Two of these axles join the front link of a prosthetic knee to its head and shin, so 1,000 are needed a year. Each crosses two aluminium cheeks with 10 mm bores, 47 mm over their outer faces and 39.2 mm between them. Between the cheeks it is the inner track for two full-complement needle bearings of 10 mm bore. An M6 screw with a 13 mm head closes the far end and must not pinch the cheeks together. The axle must not turn in the link. At worst each cheek loads it with 6.1 kN. Sweat and rain reach it, and trouser cloth slides over its near end.

Needle rollers run straight on this axle, so it needs a hard, ground surface over a tough core. I turn it from 16MnCr5, case-harden the shank to 60 HRC, 0.5 mm deep, grind it to 9.99 mm and nickel-plate the head alone against sweat. The shank is masked: nickel could flake under the rollers, and a layer of 0.01 mm would bring it to 10.01 mm, too thick for the far cheek's 10 mm bore. Bare steel rusts, so the shank goes in greased, and the bearings must be kept so.

Under the head, a seat of 10.03 mm is pressed into the near cheek, which stops the axle turning. The shank is 47.1 mm long, 0.1 mm more than the link is wide, so the closing screw seats on the axle and leaves the cheeks free.

The shank keeps its full diameter through the far cheek. Where it enters that cheek, 50 mm² is left round the M6 thread: 6.1 kN gives 122 MPa in shear. Bending inside the bearings is worse, an estimated 550 MPa. The 13 mm head is only 2.5 mm high and chamfered for the cloth, with a 4 mm hexagon socket.

The model, in build123d:

```python
"""Axle."""

import math
from build123d import *

WIDTH = 38
AXLE_BORE, AXLE_D = 10, 9.99  # front pivots; h6 under needle rollers
PRESS = 0.03
EDGE = 0.5
SMALL_EDGE = 0.3
WASHER_PROUD = 0.5
END_PLAY = 0.1
BAND_D = 41
FRONT_WIDTH, CHEEK_GAP = 47, WIDTH + 2 * (WASHER_PROUD + END_PLAY)
HEAD_DIA, HEAD_T, HEAD_CHAMFER, HEX, HEX_DEPTH = 13, 2.5, (1.7, 1.2), 4, 2
AXLE_SEAT, AXLE_SEAT_L = AXLE_BORE + PRESS, (FRONT_WIDTH - CHEEK_GAP) / 2  # pressed into the near cheek, so that the axle cannot turn
HEAD_GAP = 0.1  # the axle is full size through the far cheek, and the screw seats on its end without pinching the link
AXLE_L = FRONT_WIDTH + HEAD_GAP
AXLE_SCREW = 6
AXLE_THREAD_L = 11.3
AXLE_CORE_L = 13
AXLE_COUNTERBORE = (6.2, 2.5)
DOWN = (Align.CENTER, Align.CENTER, Align.MAX)


def half_section(points):
    """The face on XZ inside points (radius, z), to be revolved about z."""
    with BuildSketch(Plane.XZ) as section:
        Polygon(*points, align=None)
    return section.sketch.face()


def point_of(d, angle=118):
    """Height of a drill's point."""
    return d / 2 / math.tan(math.radians(angle / 2))


def drilled(d, depth, angle=118):
    """What a drill takes out, from z = 0 down."""
    with BuildPart() as hole:
        revolve(half_section([(0, 0), (0, -depth - point_of(d, angle)), (d / 2, -depth), (d / 2, 0)]))
    return hole.part


def socket_pilot(flats, depth):
    """Size and depth of the hole that a hexagon socket is broached from."""
    return flats + 0.1, depth + 0.4


def hex_socket(flats, depth):
    """A broached socket with its pilot hole, from z = 0 down."""
    with BuildPart() as socket:
        with BuildSketch():
            RegularPolygon(flats / 2, 6, major_radius=False)
        extrude(amount=-depth)
        add(drilled(*socket_pilot(flats, depth), 140))
    return socket.part


AXLE_HEAD = [(HEAD_DIA / 2, 0), (HEAD_DIA / 2, HEAD_T - HEAD_CHAMFER[1]), (HEAD_DIA / 2 - HEAD_CHAMFER[0], HEAD_T)]
JOURNAL = AXLE_D / 2


def ends(radius, low, high, edge=EDGE):
    return [(radius - edge, low), (radius, low + edge), (radius, high - edge), (radius - edge, high)]


def turned(profile, grooves=(), bore=0):
    """A profile revolved about z, less its grooves and a through bore."""
    with BuildPart() as piece:
        revolve(half_section([(bore / 2, profile[0][1]), *profile, (bore / 2, profile[-1][1])]))
        for d, low, high in grooves:
            revolve(half_section([(d / 2, low), (BAND_D, low), (BAND_D, high), (d / 2, high)]), mode=Mode.SUBTRACT)
    return piece.part


AXLE = [*ends(JOURNAL, -AXLE_L, 0, SMALL_EDGE)[:2], (JOURNAL, -AXLE_SEAT_L), (AXLE_SEAT / 2, SMALL_EDGE - AXLE_SEAT_L), (AXLE_SEAT / 2, 0), *AXLE_HEAD]
AXLE_RELIEF = [(AXLE_D - 0.4, -0.6, 0)]  # run-out for the grinding wheel, under the head, where the axle is not bent

with BuildPart() as axle:
    add(turned(AXLE, AXLE_RELIEF))
    with Locations((0, 0, HEAD_T)):
        add(hex_socket(HEX, HEX_DEPTH), mode=Mode.SUBTRACT)
    with Locations(Location((0, 0, -AXLE_L), (180, 0, 0))):
        add(drilled(AXLE_SCREW - 1, AXLE_CORE_L, 140), mode=Mode.SUBTRACT)
        add(drilled(*AXLE_COUNTERBORE, 140), mode=Mode.SUBTRACT)
        Cylinder(AXLE_SCREW / 2, AXLE_THREAD_L, align=DOWN, mode=Mode.SUBTRACT)

result = axle.part
```
